This lid closes a rebar bender's gearbox, holds three upper bearings and passes 5,100 N m to the table. Heights start on the case's gasket, positions at the spindle, in mm.

- Bearings: 130×25 on the spindle from height 1; 90×23 at (−153.2, 128.6) and 80×21 at (−199.4, 1.7) from 0. The first takes an estimated 107 kN in a stall; the larger two need grease.
- Case: its room wraps radii of 178, 118 and 100 round these axes; M10 screws and two 10 mm dowels stand 22 outside.
- Table: underside 95, bore 150; M12 at ±(13.4, 191.5), ±(144, 136) (eyes that lift the whole machine, 345 kg), (159.2, −107.4), (−180.4, 65.7), (−75, 262); 20 mm dowels, 30 deep, at ±(8, 114.7), 25 kN each; 14 mm hole for a grease nipple at (−153.2, 128.6); oil filler G3/4 at (−58, 190).
- Seal: 75×100×10 from 35.
- Disc: hub 110 above 47, ring 127 inside above 111, underside 117.

Oil below, rain and scale above. 600 a year.

Bearing seats, table pads and the ribs between them make a shape for sand-cast iron, and 600 a year pays for the pattern. Walls have 1.5° of draft; seats and mating faces are machined.

The plate is 12 mm thick. Ribs run from the central hub to most of the pads. The hub rises to the table and widens into a lobe at each 20 mm dowel, with at least 14 mm of iron round it. The dowel presses with 25,000 / (20 × 28) = 45 MPa. Its hole is drilled through the table into the lid in one go, so that both dowels carry. The spindle's bearing presses with 107,000 / (130 × 25) = 33 MPa.

A 149.6 mm spigot centres the table. Above it a 124 mm rim rises to 115 mm, 4 mm up inside the disc's ring. Water that still gets in meets a gutter round the seal, with two 8 mm drains.

Drilled passages bring grease to the two larger bearings. Twelve M10 screws close the joint, and two threads jack it open.

The part in build123d (millimetres):

```python
"""Gear case lid. Its z = 0 is the face on the gasket; TABLE_TOP, JOINT_Z and the heights of bearing, seal, spigot and passages count from the floor, 615 lower."""

from math import acos, atan2, cos, degrees, dist, radians, sin, tan
from build123d import *

def polar(radius, angle, about=(0, 0)):
    """The point at a radius and angle from another."""
    return (about[0] + radius * cos(radians(angle)), about[1] + radius * sin(radians(angle)))


def heading(start, end):
    """The angle at which one point lies from another."""
    return degrees(atan2(end[1] - start[1], end[0] - start[0]))


CLEAR = {4: 4.5, 6: 6.6, 8: 9, 10: 11, 12: 13.5}  # ISO 273
SLUDGE_D, DRAIN_D, FILLER_D = 9.73, 20.96, 26.44  # G1/8, G1/2 and G3/4, ISO 228
THREADS = {4: (0.7, 3.3), 6: (1, 5), 8: (1.25, 6.8), 10: (1.5, 8.5), 12: (1.75, 10.2), 16: (2, 14),
           SLUDGE_D: (0.907, 8.8), DRAIN_D: (1.814, 19), FILLER_D: (1.814, 24.5)}  # pitch, tap drill
DRILL_POINT, TAP_RUN_OUT = 140, 3  # a blind thread is drilled so many pitches deeper
BEARINGS = {"6206": (30, 62, 16, 40.2), "6307": (35, 80, 21, 49.4), "6308": (40, 90, 23, 56), "6214": (70, 125, 24, 87),
            "NJ308": (40, 90, 23, 57.5), "NJ215": (75, 130, 25, 94)}  # ISO 15: bore, outside, width; the inner ring's outside
TABLE_T = 10
TABLE_TOP = 720
GEARBOX_SCREWS = [*(polar(192, a) for a in (86, 266, 326, 160)), (-75, 262)]
TABLE_DOWELS = [polar(115, heading((0, 0), screw)) for screw in GEARBOX_SCREWS[:2]]  # they take the bending torque, 25 kN each
TABLE_DOWEL_D = 20
DOWEL_LOBE_W = 52
TABLE_DOWEL_DEPTH = 35  # in the lid. Table and lid are solid there until they are bolted together, and are drilled and reamed as one
EYES = [(-144, -136), (144, 136)]
DISC_HUB_D = 110
FRAME_TOP = TABLE_TOP - TABLE_T
MIDDLE = dict(module=3, pinion=19, wheel=71, face=40, web=14, hub_d=84, hub_l=50, bore=48, keys=1, z=504)
SLOW = dict(module=5, pinion=14, wheel=66, face=60, web=16, hub_d=130, hub_l=70, bore=80, keys=2, z=573)
SEAT_FIT = 0.01
LEAD_IN = 1
MIDDLE_BEARING = "6307"
SPINDLE_TOP_BEARING, SLOW_TOP_BEARING = "NJ215", "NJ308"  # static ratings 156 and 78 kN; a stall gives them 107 and 47
SLOW_WAY = 140
MIDDLE_WAY = 250


def centres(stage):
    return stage["module"] * (stage["pinion"] + stage["wheel"]) / 2


SPINDLE_AT = (0, 0)
SLOW_AT = polar(centres(SLOW), SLOW_WAY)
MIDDLE_AT = polar(centres(MIDDLE), MIDDLE_WAY, SLOW_AT)
JOINT_Z = 615
FLANGE_W = 36
DRAFT = 1.5
PAN = [(SPINDLE_AT, 178), (SLOW_AT, 118), (MIDDLE_AT, 100)]  # the room round the spindle wheel
BOSS_WALL, BOSS_FILLET, BOSS_BLEND, END_PLAY = 12, 3, 6, 0.5  # BOSS_BLEND: in the plan, where ribs, bosses and walls meet
LID_T, LID_RIB, LID_PAD_D, LID_BOSS_H, LID_HUB_D = 12, 10, 36, 41, 168
LID_LEDGE, LID_EAR_R = 4, 26  # round the feet of hub and pads
SPIGOT_D, SPIGOT_PLAY, SPIGOT_RIM_D, SPIGOT_TOP = 150, 0.4, 124, TABLE_TOP + 10
SPIGOT_SLOPE = (TABLE_TOP, TABLE_TOP + 4)  # its shoulder sheds scale and rain outward
LID_PADS = [*GEARBOX_SCREWS, *EYES]
RIB_END = (185, 0)  # of the rib that holds the joint shut between two screws, over a cover in the case's side wall
BOLT_LINE = 22  # from the inside of the wall
LID_SCREWS = [*(polar(r + BOLT_LINE, a, at) for (at, r), angles in zip(PAN, ((250, 292, 337, 24, 64), (88, 142), (190, 232))) for a in angles),
              (-25, 227), (-303, 96), (-185, -138)]  # on the flange's three arcs, then on its straights
DOWELS = [polar(PAN[0][1] + BOLT_LINE, 308), polar(PAN[1][1] + BOLT_LINE, 125, SLOW_AT)]
DOWEL_D = 10
LID_JACKS = [polar(PAN[0][1] + BOLT_LINE, 300), polar(PAN[1][1] + BOLT_LINE, 154, SLOW_AT)]  # threads in which two of the lid's screws lift it off
SPOT_FACE_D, SPOT_FACE_Z = 20, LID_T - 2
PAD_THREAD = (12, 28)
SEAT_SHOULDER, SEAT_ROOM = 5, 1  # a seat's shoulder bears on the outer ring only
SEAT_LEAD_IN = 2
FILLER_AT = (-58, 190)
FILLER_PAD_D = 46
FILLER_TAPPED = 16
GREASE_D = SLUDGE_D
GREASE_TAPPED = 9
GREASE_BORE = 4
GREASE_WAY, GREASE_Z = 348, JOINT_Z + 31  # the spindle's passage, between bearing and seal, points to the machine's door, through which its nipple is reached
GREASE_SPOT_D, GREASE_SPOT_R = 14, 86  # its spot face: size, and distance from the spindle
GREASE_PAD_D = 28  # the slow shaft's passage rises in it to the table, behind the disc
TOP_BEARING_Z, SPINDLE_SEAL_Z = 616, 650
SPINDLE_SEAL = (75, 100, 10)
GUTTER_W, GUTTER_DEPTH, WEEP_D, WEEP_WAYS = 4, 3, 8, (122, 302)  # round the spindle seal, and the holes that drain it
WEEP_Z = SPINDLE_SEAL_Z + SPINDLE_SEAL[2] - GUTTER_DEPTH + WEEP_D / 2 - 0.5
UPPER_SEATS = [(SPINDLE_AT, SPINDLE_TOP_BEARING, TOP_BEARING_Z - JOINT_Z + END_PLAY), (SLOW_AT, SLOW_TOP_BEARING, END_PLAY),
               (MIDDLE_AT, MIDDLE_BEARING, END_PLAY)]  # and the depth beyond the ring's width
HUB_RECESS = (DISC_HUB_D + 4, SPIGOT_TOP - SPINDLE_SEAL_Z - SPINDLE_SEAL[2])
WEEP_DEPTH = (LID_HUB_D - HUB_RECESS[0]) / 2 + LID_LEDGE + 1
SEAL_BORE = [SPINDLE_SEAL[1:], (SPINDLE_SEAL[1] - 2 * SEAT_SHOULDER, 18)]
SPIGOT_OUTLINE = [(d / 2, z - JOINT_Z) for d, heights in ((SPIGOT_D - SPIGOT_PLAY, (FRAME_TOP, SPIGOT_SLOPE[0])), (SPIGOT_RIM_D, (SPIGOT_SLOPE[1], SPIGOT_TOP)))
                  for z in heights]  # radius, height in the lid
ON = (Align.CENTER, Align.CENTER, Align.MIN)
UNDER = (Align.CENTER, Align.CENTER, Align.MAX)


def half_section(points):
    """A section (radius, z) to revolve about Z."""
    with BuildSketch(Plane.XZ) as section:
        with BuildLine():
            Polyline(*points, close=True)
        make_face()
    return section.sketch


def stepped_bore(*steps, lead_in=LEAD_IN):
    """A bore under z = 0, from the diameter and depth of each step, the widest first."""
    with BuildPart() as bore:
        for d, depth in steps:
            Cylinder(d / 2, depth, align=UNDER)
        Cone(steps[0][0] / 2, steps[0][0] / 2 + lead_in, lead_in, align=UNDER)
    return bore.part


def seat_steps(bearing, extra=0):
    """A bearing's seat, and the room behind it."""
    _, outside, width, _ = BEARINGS[bearing]
    return (outside - SEAT_FIT, width + extra), (outside - 2 * SEAT_SHOULDER, width + extra + SEAT_ROOM)


def drilled(mouth, d, depth):
    """A hole under z = 0 that goes on from the section of its mouth as drilled, and ends in the drill's point."""
    with BuildPart() as hole:
        revolve(half_section([(0, 0), *mouth, (d / 2, -depth), (0, -depth - d / 2 / tan(radians(DRILL_POINT / 2)))]), Axis.Z)
    return hole.part


def tapped_hole(d, depth):
    pitch, core = THREADS[d]
    return drilled([(d / 2, 0), (d / 2, -depth), (core / 2, -depth)], core, depth + TAP_RUN_OUT * pitch)


def wrapped(circles, grow=0, z=0):
    """The outline stretched round circles (centre, radius), taken anticlockwise."""
    pairs = list(zip(circles, [*circles[1:], circles[0]]))
    ways = [heading(a, b) - degrees(acos((ra - rb) / dist(a, b))) for (a, ra), (b, rb) in pairs]
    with BuildSketch(Plane.XY.offset(z)) as outline:
        with BuildLine():
            for k, ((a, ra), (b, rb)) in enumerate(pairs):
                CenterArc(a, ra + grow, ways[k - 1], (ways[k] - ways[k - 1]) % 360)
                Line(polar(ra + grow, ways[k], a), polar(rb + grow, ways[k], b))
        make_face()
    return outline.sketch


def kinks(outline):
    """The corners of a sketch, without the points at which its edges run smoothly on."""
    def ways(vertex):
        return [edge % end for edge in outline.edges() for end in (0, 1) if (edge @ end - vertex.center()).length < 0.001]

    return [vertex for vertex in outline.vertices() if Vector.cross(*ways(vertex)).length > 0.01]


def drafted(outline, start, end):
    """What an outline gives in the sand: it lies at the height start, and narrows toward end."""
    solids = []
    for face in outline.faces():
        with BuildPart() as body:
            extrude(Pos(Z=start) * face, end - start, dir=(0, 0, 1))
            draft(body.faces().filter_by(Axis.Z, reverse=True), Plane.XY.offset(start), DRAFT if end > start else -DRAFT)
        solids += body.solids()
    return Compound(solids)


def roots(casting, z):
    """The edges at which walls, ribs and bosses rise from a level face."""
    return casting.faces().filter_by(Axis.Z).filter_by_position(Axis.Z, z - 0.01, z + 0.01).sort_by(SortBy.AREA)[-1].inner_wires().edges()


def lid_outline():
    """The flange, with an ear under each pad that stands over its edge."""
    with BuildSketch() as outline:
        add(wrapped(PAN, FLANGE_W))
        with Locations(*LID_PADS):
            Circle(LID_EAR_R)
        fillet(kinks(outline), 2 * BOSS_BLEND)
    return outline.sketch


def lid_pads(grow=0):
    """The plan of what bears under the table: the hub with a lobe for each dowel, seven pads, and the bosses of filler and grease nipple."""
    with BuildSketch() as plan:
        Circle(LID_HUB_D / 2 + grow)
        SlotCenterPoint(SPINDLE_AT, TABLE_DOWELS[0], DOWEL_LOBE_W + 2 * grow)
        fillet(kinks(plan), BOSS_BLEND + LID_LEDGE - grow)
        for points, d in ((LID_PADS, LID_PAD_D), ([FILLER_AT], FILLER_PAD_D), ([SLOW_AT], GREASE_PAD_D)):
            with Locations(*points):
                Circle(d / 2 + grow)
    return plan.sketch


def lid_ribs():
    """The plan of the bearing bosses, the feet of hub and pads, and the ribs between them."""
    bosses = [*((at, BEARINGS[number][1] / 2 + BOSS_WALL) for at, number, _ in UPPER_SEATS[1:]), (RIB_END, LID_RIB)]
    ribs = [*((SPINDLE_AT, end) for end in (*GEARBOX_SCREWS[:3], *EYES, RIB_END, SLOW_AT)), (SLOW_AT, GEARBOX_SCREWS[-1]), (SLOW_AT, FILLER_AT)]
    with BuildSketch() as plan:
        add(lid_pads(LID_LEDGE))
        for at, radius in bosses:
            with Locations(at):
                Circle(radius)
        for start, end in ribs:
            with Locations(Location(start, heading(start, end))):
                Rectangle(dist(start, end), LID_RIB, align=(Align.MIN, Align.CENTER))
        fillet(kinks(plan), BOSS_BLEND)
    return plan.sketch


def lid_casting(stock=0):
    """On the spindle's axis, parted at the joint, z = 0. Its hub and pads are cast higher by stock."""
    with BuildPart() as lid:
        add(drafted(lid_outline(), 0, LID_T))
        add(drafted(lid_ribs(), LID_T, LID_BOSS_H))
        add(drafted(lid_pads(), LID_BOSS_H, FRAME_TOP - JOINT_Z + stock))
        for z in (LID_T, LID_BOSS_H):
            fillet(roots(lid, z), BOSS_FILLET)
    return lid.part


def weep_holes():
    """The mouth of each on the lid's hub, facing outward."""
    return [facing((*polar(1, way), 0), *polar(LID_HUB_D / 2 + LID_LEDGE, way), WEEP_Z - JOINT_Z) for way in WEEP_WAYS]


def grease_mouths(base=JOINT_Z):
    """Of the spindle's passage and the slow shaft's, facing outward, with heights over base."""
    return facing((*polar(1, GREASE_WAY), 0), *polar(GREASE_SPOT_R, GREASE_WAY), GREASE_Z - base), at(SLOW_AT, FRAME_TOP - base)


def make_gear_case_lid():
    """Its rim stands up inside the disc's ring. The seal lies flush in a collar, over a gutter that drains through the hub."""
    pads, (recess_d, recess_depth), (spindle_mouth, slow_mouth) = FRAME_TOP - JOINT_Z, HUB_RECESS, grease_mouths()
    with BuildPart() as lid:
        add(lid_casting())
        revolve(half_section([(0, pads), *SPIGOT_OUTLINE, (0, SPIGOT_TOP - JOINT_Z)]), Axis.Z)
        for at, number, extra in UPPER_SEATS:
            with Locations(hanging(at, 0)):
                add(stepped_bore(*seat_steps(number, extra), lead_in=SEAT_LEAD_IN), mode=Mode.SUBTRACT)
        with Locations((0, 0, SPIGOT_TOP - JOINT_Z)):
            add(stepped_bore(HUB_RECESS), mode=Mode.SUBTRACT)
            with Locations((0, 0, -recess_depth)):
                add(stepped_bore(*SEAL_BORE), mode=Mode.SUBTRACT)
            with Locations(hanging((0, 0), -recess_depth)):
                add(make_washer(recess_d - 2 * GUTTER_W, recess_d, GUTTER_DEPTH), mode=Mode.SUBTRACT)
        with Locations(*weep_holes()):
            add(drilled([(WEEP_D / 2, 0)], WEEP_D, WEEP_DEPTH), mode=Mode.SUBTRACT)
        with Locations(*[(*at, pads) for at in LID_PADS]):
            add(tapped_hole(*PAD_THREAD), mode=Mode.SUBTRACT)
        with Locations(*[(*at, pads) for at in TABLE_DOWELS]):
            Hole(TABLE_DOWEL_D / 2, TABLE_DOWEL_DEPTH)
        with Locations(spindle_mouth):
            Cylinder(GREASE_SPOT_D / 2, LID_LEDGE, align=ON, mode=Mode.SUBTRACT)
            add(tapped_hole(GREASE_D, GREASE_TAPPED), mode=Mode.SUBTRACT)
            Hole(GREASE_BORE / 2, GREASE_SPOT_R)
        with Locations(slow_mouth):
            CounterBoreHole(THREADS[GREASE_D][1] / 2, GREASE_D / 2, GREASE_TAPPED)
        with Locations((*FILLER_AT, pads)):
            CounterBoreHole(THREADS[FILLER_D][1] / 2, FILLER_D / 2, FILLER_TAPPED)
        with Locations(*[(*at, SPOT_FACE_Z) for at in LID_SCREWS]):
            Hole(CLEAR[10] / 2)
            Cylinder(SPOT_FACE_D / 2, LID_T, align=ON, mode=Mode.SUBTRACT)
        with Locations(*DOWELS):
            Hole(DOWEL_D / 2)
        with Locations(*LID_JACKS):
            Hole(10 / 2)
    return lid.part


def make_washer(bore, outside, t):
    with BuildPart() as washer:
        Cylinder(outside / 2, t, align=ON)
        Hole(bore / 2)
    return washer.part


def at(point, z, turn=0):
    """Upright at a point of the plan."""
    return Location((*point, z), turn)


def facing(way, x, y, z):
    """With the piece's Z along a level way and its Y up."""
    return Plane((x, y, z), x_dir=(-way[1], way[0], 0), z_dir=way).location


def hanging(point, z):
    """Upside down at a point of the plan."""
    return Location((*point, z), (180, 0, 0))


result = make_gear_case_lid()
```
